- Bracket that holds a robot's cable conduit beside the elbow, at the end of a free loop 580 mm long.
- Datum: the first of two M6 threads in an upright pad, which is left as cast. The u axis runs along the pad, rising 32° from the forearm's axis; v is square to it in the pad; w points out of the pad.
- The second thread is at u = 30.3, v = 7.0.
- A bought clamp screws up against a face at v = -22 that looks down. Its M5 screws are at (u, w) = (81.3, 35.9) and (41.8, 21.5), and its middle is at (52, 55).
- The clamp holds the 44 mm conduit 32 mm below that face.
- The loop swings as the elbow moves; allow 100 N.
- Splashes and hot spray. 300 a year.

An upright pad and a clamp face square to it call for an angle with one bend. I laser-cut it from 5 mm S355, which also lets me tap the clamp's M5 threads straight into the sheet, without nuts that could shake loose.

The shelf reaches 76 mm out, past the clamp's middle, and runs to u = 88 to take the farther screw. The upright is 40 mm high and is kept only from u = -10 to 46, where the two M6 screws are. Two trims shape the shelf's near outer corner and its root beyond the upright.

All the load passes the bend, which is 56 mm wide. The loop can pull from any side, on a conduit that hangs 32 mm below the shelf, so the lever to the bend is 69 mm at worst. With 100 N the moment is then about 6.9 N m and the stress about 30 MPa, so the bracket has plenty in hand for shaking. The inside bend radius is 7.5 mm.

The model, in FreeCAD:

```python
"""Elbow hanger, drawn where it sits on the elbow.

The brief's datum is at (-276, -152, 252); u rises 32 degrees from +x toward +z, v leans as far from +z toward -x, and w is -y."""

import math
import FreeCAD as App
import Part
from FreeCAD import Vector

X, Y, Z = Vector(1, 0, 0), Vector(0, 1, 0), Vector(0, 0, 1)
CLEAR = {3: 3.4, 4: 4.5, 5: 5.5, 6: 6.6, 8: 9, 10: 11, 12: 13.5, 16: 17.5}  # clearance holes


def prism(corners, z, height):
    """A block through corners (x, y), from z upward."""
    points = [Vector(x, y, z) for x, y in corners]
    return Part.Face(Part.makePolygon(points + points[:1])).extrude(Z * height)


def drill(piece, points, into, d):
    """Takes holes out of the piece; threads are drawn at their major diameter."""
    return piece.cut([Part.makeCylinder(d / 2, BRACKET + 2, p - into, into) for p in points])


def fold(x, foot, drop, top, width, thickness):
    """Bent sheet: its outer faces run along z = -drop and y = 0, and it is width wide from x."""
    radius = thickness * 1.5
    outer = radius + thickness
    y, z = -outer, outer - drop  # centre of the bend
    diagonal = math.sqrt(0.5)
    edges = [
        Part.LineSegment(Vector(x, foot, -drop), Vector(x, y, -drop)),
        Part.Arc(Vector(x, y, -drop), Vector(x, y + outer * diagonal, z - outer * diagonal), Vector(x, 0, z)),
        Part.LineSegment(Vector(x, 0, z), Vector(x, 0, top)),
        Part.LineSegment(Vector(x, 0, top), Vector(x, -thickness, top)),
        Part.LineSegment(Vector(x, -thickness, top), Vector(x, -thickness, z)),
        Part.Arc(Vector(x, -thickness, z), Vector(x, y + radius * diagonal, z - radius * diagonal), Vector(x, y, thickness - drop)),
        Part.LineSegment(Vector(x, y, thickness - drop), Vector(x, foot, thickness - drop)),
        Part.LineSegment(Vector(x, foot, thickness - drop), Vector(x, foot, -drop)),
    ]
    return Part.Face(Part.Wire([e.toShape() for e in edges])).extrude(X * width)


HANGER_POINTS = [Vector(-276, -152, 252), Vector(-254, -152, 274)]
CLAMP_EARS = [(-21, -28), (21, -28)]
BRACKET = 5
HANGER_TILT, HANGER_DROP = 32, 22
HANGER = App.Placement(HANGER_POINTS[0], App.Rotation(Y, -HANGER_TILT))  # x along the hanger's foot
HANGER_CLAMP = HANGER * App.Placement(Vector(52, -55, -HANGER_DROP), App.Rotation(X, 180) * App.Rotation(Z, 20))

hanger = fold(-10, -76, HANGER_DROP, 18, 98, BRACKET)
hanger = hanger.cut([
    prism([(-11, -16), (-11, -80), (16, -80), (16, -30)], -30, 30),
    prism([(46, 1), (46, -14), (89, -24), (89, 1)], -30, 60),
])
hanger = hanger.transformed(HANGER.toMatrix())

hanger = drill(hanger, HANGER_POINTS, -Y, CLEAR[6])
hanger = drill(hanger, [HANGER_CLAMP.multVec(Vector(x, y, 0)) for x, y in CLAMP_EARS], HANGER_CLAMP.Rotation.multVec(-Z), 5)

result = hanger
Part.show(result)
```
